The bucket of our loader hangs on two hooks and is locked by two sprung pawls. Design the hook; it does both jobs. 600 a year.

u runs up the bucket's back from its lower edge, v backward from it. The back is 1.2 mm sheet and may be slotted. A coupler plate, 1.9 mm thick, lies against it, with a window 4 mm wide for the hook; it begins at u = 16 and is open at the plate's upper edge, u = 32. Behind it, a fixed 2.5 mm pin crosses at u = 36, v = 3.2; the hook drops on to it from above.

The pawl, 1.9 mm thick, catches the hook's lower end from the bucket's side. Its catching face is at v = 2.3 and reaches from u = 22.4 up to 24.1; its hub leaves room up to v = 4.3. It must be pushed aside as the bucket swings in.

Prying can load the pawl with 90 N.

Everything happens in one plane, so the hook is a flat laser-cut piece of 1.9 mm DC01. It has 1 mm to spare at each side of the window and is as thick as the pawl.

The upper end has a 2.8 mm slot, open downward, whose round end rests on the pin. Its lip is 1.2 mm thick and reaches 1.2 mm past the pin's axis.

The lower end is a barb, 1.5 mm thick, from v = 2.5 to 4.0. It overlaps the pawl by 1.4 mm, with 0.2 mm of play at the face and 0.3 mm to the hub. A 45° corner on the barb pushes the pawl aside.

The barb is the weak spot: 90 N acts 1 mm from its root, and 90 N·mm over 0.71 mm³ is about 126 MPa, not far below yield.

Two 5 mm tabs enter slots in the bucket's back, place the hook and are welded there.

The part in CadQuery (millimetres):

```python
"""Bucket hook. Its upper end hangs on the fixed pin (HORN); the barb at its lower end is caught by a pawl.
x is u, up the bucket's back, and z is v, backward from it; y runs to the loader's left from the middle of the hook's thickness."""

import cadquery as cq

WALL = 1.21
PLATE = 1.9
TAB = 5  # a welded sheet finds its place by tabs of this length
HORN = (36, 3.2)
HORN_PIN = 2.5
PLATE_PLAY = 0.3
HOOK_TABS = (27.5, 36)
LATCH_AT = (23.5, 6.5)
PAWL_FACE = 4.2
PAWL_NOSE = 0.6
BARB_REACH, BARB_T, BARB_PLAY, BARB_LEAD = 0.8, 1.5, 0.2, 0.7  # pawl and barb overlap by 1.4, and meet on 45 degree lead-ins

u, v = HORN
stem, tip, under = LATCH_AT[0] + PAWL_NOSE + PLATE_PLAY, LATCH_AT[0] - BARB_REACH, LATCH_AT[1] - PAWL_FACE + BARB_PLAY
over = under + BARB_T

hook = (
    cq.Workplane("XZ")
    .polyline([
        (stem, 0), (u + 7.5, 0), (u + 7.5, 1.5), (u + 2.5, v + 2.6), (u - 1.2, v + 2.6), (u - 1.2, v), (u - 2.7, v - 1.5),
        (stem + 4, v - 1.5), (stem + 2, over), (tip + BARB_LEAD, over), (tip, over - BARB_LEAD), (tip, under), (stem, under),
    ])
    .close()
    .extrude(PLATE / 2, both=True)
)
for x, z, r in [(u + 7.5, 1.5, 1), (u + 2.5, v + 2.6, 2), (u - 1.2, v + 2.6, 0.5), (stem + 4, v - 1.5, 1), (stem + 2, over, 1)]:
    hook = hook.edges("|Y").edges(cq.selectors.NearestToPointSelector((x, 0, z))).fillet(r)

tabs = (
    cq.Workplane("XZ")
    .pushPoints([(at, -WALL / 2) for at in HOOK_TABS])
    .rect(TAB, WALL)
    .extrude(PLATE / 2, both=True)
)
slot = (
    cq.Workplane("XZ")
    .center(u - 2.5 - 0.15, v)
    .slot2D(5 + HORN_PIN + 0.3, HORN_PIN + 0.3)
    .extrude(PLATE, both=True)
)

result = hook.union(tabs).cut(slot)
```
